- Lets an infrared distance sensor look sideways out of a delivery robot, and hides it. 600 a year.
- It sits where two cover halves meet. Together they leave an opening 36 × 22 mm with 5 mm corners and a vertical seam through its middle.
- The covers are 2.5 mm thick and curved, 220.6 mm in radius inside.
- The sensor is 26 × 13 mm and 9 mm deep. It is bonded in from behind, and its face should lie near the covers' outer surface so that the opening's edges don't block its view.
- One cover half comes off for service, so the window may be fixed to one half only and must still close the gap to the other.
- Trolleys and luggage brush past. It may stand out at most 3 mm.

A flat pane behind the wall would leave the sensor looking down a 2.5 mm deep tunnel. I want a raised window with a pocket behind it, and that shape is worth a small mould. Black infrared-passing polycarbonate stands the knocks.

The window fills the opening with 0.4 mm of play all round and stands 2.4 mm proud at the middle, its outer edge rounded to 2 mm so that luggage slides off. Its face is flat and the cover curves away from it, so near its two ends the window stands out 2.94 mm. With 2.5 mm at the middle the ends would stand out 3.04 mm, 0.04 mm too far. The pocket behind it leaves a 2 mm face and 2 mm sides. It measures 31.2 × 17.2 mm, which gives the sensor at least 2 mm each way, and its floor lies 0.4 mm outside the cover's surface.

A flange laps 4 mm behind both halves. Its front follows the 220.6 mm curve, so it can be bonded to one half and close against the other. The flange is 2.5 mm thick at the middle and about 1.4 at its ends. All walls have 1° of draft.

The part in CadQuery (millimetres):

```python
"""Side window. Infrared window on the seam of the lower shells; its flange laps behind both."""

import math
import cadquery as cq

BODY_R = 225
DRAFT = 1.5
WALL = 2.5
LEAN = math.tan(math.radians(DRAFT))
RIM_TOP = 60
UPPER_Z = 214
SIDE_WINDOW, SIDE_CORNER, SIDE_Z = (36, 22), 5, 132


def inside_r(z):
    return BODY_R - WALL - (z - (UPPER_Z if z > UPPER_Z else RIM_TOP)) * LEAN


SIDE_BACK, SIDE_PROUD, SIDE_WALL, SIDE_LAP, SIDE_PLAY = -5, 2.4, 2, 4, 0.4  # the flat face stands 2.94 proud near its ends; 3 is the limit


def rounded_block(w, h, corner, height):
    outline = cq.Sketch().rect(w, h).vertices().fillet(corner)
    return cq.Workplane("XY", origin=(0, 0, SIDE_BACK)).placeSketch(outline).extrude(height, taper=1)


def side_pocket():
    w, h = (s - 2 * SIDE_WALL - 2 * SIDE_PLAY for s in SIDE_WINDOW)
    pocket = rounded_block(w, h, SIDE_CORNER - SIDE_WALL, SIDE_PROUD - SIDE_WALL - SIDE_BACK)
    return pocket.faces(">Z").edges().fillet(SIDE_WALL / 4)


w, h = SIDE_WINDOW
r = inside_r(SIDE_Z)
shell_inside = cq.Workplane("XZ", origin=(0, h, -WALL - r)).circle(r).extrude(2 * h)
window = (
    rounded_block(w + 2 * SIDE_LAP, h + 2 * SIDE_LAP, SIDE_CORNER, -SIDE_BACK)
    .intersect(shell_inside)
    .union(rounded_block(w - 2 * SIDE_PLAY, h - 2 * SIDE_PLAY, SIDE_CORNER, SIDE_PROUD - SIDE_BACK))
    .faces(">Z")
    .edges()
    .fillet(SIDE_WALL)
)
flange_face = max((f for f in window.faces().vals() if f.innerWires()), key=lambda f: f.Area())
window = window.newObject(flange_face.innerWires()[0].Edges()).fillet(SIDE_PLAY)

result = window.cut(side_pocket())
```
